We need the front half of the overhead rail that keeps a storage crane's mast upright. Measure from the joint at mid-aisle, where the other half butts on.

Cross ties, 80 mm wide, lie above the rail at 260 mm and then every 520 mm, the last at 4420. Each takes one M8 screw, driven down from inside the tie, with no access from below. A splice plate on top needs M8 fixings at 30 and 75 mm. All fixings lie on one line, 30 mm to the left of the running track's middle, seen from the joint toward the rail's free end.

Two pairs of 80 mm rollers grip the track from both sides, 88 mm between their axes. They touch from 35 to 70 mm below the ties and run to 4590 mm. Nothing may hang lower than 75 mm beside the track, and roller bolts need the space up to 18 mm below the ties. Side load is 150 N. Shop lengths end at 6 m. Twelve a year, dry hall.

The rollers want a vertical strip and the ties want a flat face above it. An equal angle, 60 x 60 x 8, gives both from one sawn length of S235. Its upright leg hangs down as the track. At 8 mm thick it fits the rollers, since 88 less 80 leaves 8.

The flat leg lies against the ties. There is no access from below, so the leg is tapped M8 and its 8 mm serve as the nut. The holes sit 34 mm from the heel, which is 30 from the track's middle. Nine match the ties, and two at 30 and 75 mm take the splice.

The worst place is beyond the last tie: 150 N x 170 mm = 25.5 N m, about 4 MPa, so a rolled section needs no stiffening. The leg ends 60 mm below the ties, which gives the rollers 25 mm of contact on the outer face and about 21 on the inner, where the rolled toe is rounded to 4 mm. The rail is 4975 long, under the 6 m limit, and covers the rollers' run to 4590.

The model, in build123d:

```python
"""Front top rail, drawn upside down: the face against the ties is z = 0, and the track stands up from it. y counts from the joint at mid-aisle."""

from build123d import *

BAYS, BAY = 17, 520
RACK_L = BAYS * BAY
FRAME_Y = [k * BAY for k in range(BAYS + 1)]
TOP_RAIL, TOP_RAIL_T, TOP_RAIL_OVER, TOP_RAIL_BOLT = 60, 8, 555, 30
FISHPLATE_BOLTS = (30, 75)
Z = Vector(0, 0, 1)


def holes(d, depth, way, mouths):
    """Holes to subtract: each runs from its mouth the given way."""
    return [Solid.make_cylinder(d / 2, depth, Plane(origin=mouth, z_dir=way)) for mouth in mouths]


end = 1

with BuildPart() as part:
    with BuildSketch(Plane.XZ):
        Rectangle(TOP_RAIL, TOP_RAIL_T, align=Align.MIN)
        Rectangle(TOP_RAIL_T, TOP_RAIL, align=Align.MIN)
    extrude(amount=-end * (RACK_L / 2 + TOP_RAIL_OVER))
    bolts = [*FISHPLATE_BOLTS, *(RACK_L / 2 - y for y in FRAME_Y if y < RACK_L / 2)]
    add(holes(8, TOP_RAIL_T, Z, [(TOP_RAIL_BOLT + TOP_RAIL_T / 2, end * y, 0) for y in bolts]), mode=Mode.SUBTRACT)

result = part.part
```
